A navigation laser sits on top of our driverless truck's sensor post, under a round steel cap of 250 mm that weighs 1.5 kg. Design the one part that carries both; 20 a year.

The datum is the centre of the laser's foot. The laser is 102 mm long and 105 mm wide, and 188 mm high; it looks out all round between 134 and 180 mm up. Two M5 threads in its foot are 70 mm apart across the truck, and a 16 mm plug reaches 12 mm down from its centre. Four M5 threads in the post below form a rectangle, 124 mm along by 84 mm across; the post is 120 mm wide. Tube spacers 17 mm long, one round each post screw, hold the part off the post and leave room for what sticks out below it.

The cap's underside is at 208 mm, centred over the laser, with two screws on the centreline, 15 mm behind and 60 mm ahead. The view straight ahead isn't needed: the raised mast's rails, chains and cables already break it up. The laser must come out without taking the post apart.

Anything that holds the cap stands in the laser's view, so there is one stay, straight ahead, where the mast already spoils it. At 40 mm wide and 94 mm from the centre it hides 2 × atan(20/94) = 24°.

Base, stay and top tab are one 6 mm S355 sheet, laser cut and bent twice, so there is no weld to pull it out of square. The base is 148 × 120 mm, as wide as the post. It has clearance holes for the four post screws and the laser's two, and a 24 mm hole for the plug. The top tab runs back over the laser, tapped M5 twice for the cap.

Between laser and tab are 14 mm. The laser's screws sit underneath, so the cradle is unscrewed from the post first; then the laser lifts a little and slides out backward. The cap's 15 N acts 97 mm from the stay: 1.5 N m on 40 × 6 mm gives 6 MPa. Thickness here is for stiffness and thread depth, not strength.

The model, in FreeCAD:

```python
"""Nav cradle."""

import math
import FreeCAD as App
import Part
from FreeCAD import Vector

SIDES = (-1, 1)  # right, left
CLEAR = {3: 3.4, 4: 4.5, 5: 5.5, 6: 6.6, 8: 9, 10: 11, 12: 13.5, 16: 17.5, 20: 22}  # ISO 273 medium
EDGE_BREAK, PLAIN_HOLE = 0.3, 40  # on the cut edges that a hand meets, but for holes up to this size
POST_HALF = 60
NAV_Z = 2038
NAV_SCREW_PITCH = 70
NAV_STUD_PITCH = (124, 84)
NAV_STAY = (100, 40)
CRADLE_T = 6
CAP_Z = 2246
CAP_T = 4


def drill(shape, places, diameter, depth):
    """Plain holes, down from each place."""
    return shape.cut([Part.makeCylinder(diameter / 2, depth + 2, place - Vector(0, 0, depth + 1)) for place in places])


def pair(pitch, z=0):
    """Two places across y, facing up."""
    return [Vector(0, s * pitch / 2, z) for s in SIDES]


def square(width, height, z=0):
    return [Vector(a * width / 2, b * height / 2, z) for a in SIDES for b in SIDES]


NAV_STUDS = square(*NAV_STUD_PITCH)
CAP_SCREWS = [Vector(x, 0, CAP_Z - NAV_Z + CAP_T) for x in (-15, 60)]


def bend(sheet, x, radius):
    """Round the corners across the sheet at x."""
    edges = [e for e in sheet.Edges if abs(e.CenterOfMass.x - x) < 0.01 and abs(e.CenterOfMass.y) < 0.01]
    return sheet.makeFillet(radius, edges)


def cradle_sheet():
    """Base for the navigation laser, with the stay that carries its cap."""
    top, end = CAP_Z - NAV_Z, NAV_STUD_PITCH[0] / 2 + 12
    reach, width = NAV_STAY
    # the stay starts inside the base
    corners = [
        (0, -CRADLE_T), (reach, -CRADLE_T), (reach, top), (-30, top),
        (-30, top - CRADLE_T), (reach - CRADLE_T, top - CRADLE_T), (reach - CRADLE_T, 0), (0, 0),
    ]
    points = [Vector(x, -width / 2, z) for x, z in corners]
    stay = Part.Face(Part.makePolygon(points + points[:1])).extrude(Vector(0, width, 0))
    stay = bend(stay, reach, 10 + CRADLE_T)
    stay = bend(stay, reach - CRADLE_T, 10)

    base = Part.makeBox(2 * end, 2 * POST_HALF, CRADLE_T, Vector(-end, -POST_HALF, -CRADLE_T))
    base = base.makeFillet(6, [e for e in base.Edges if abs(e.Length - CRADLE_T) < 0.01])

    cradle = base.fuse(stay).removeSplitter()
    cradle = drill(cradle, [Vector()], 24, CRADLE_T)
    cradle = drill(cradle, NAV_STUDS + pair(NAV_SCREW_PITCH), CLEAR[5], CRADLE_T)
    return drill(cradle, CAP_SCREWS, 5, CAP_T + CRADLE_T)


def across(edge):
    return abs(edge.Length - CRADLE_T) < 0.01


def hole(edge):
    return len(edge.Vertexes) == 1 and edge.Length < math.pi * PLAIN_HOLE


piece = cradle_sheet()
cuts = [face for face in piece.Faces if any(across(edge) for edge in face.Edges)]
edges = [edge for face in cuts for edge in face.Edges if not across(edge) and not hole(edge)]

result = piece.makeChamfer(EDGE_BREAK, edges)
Part.show(result)
```
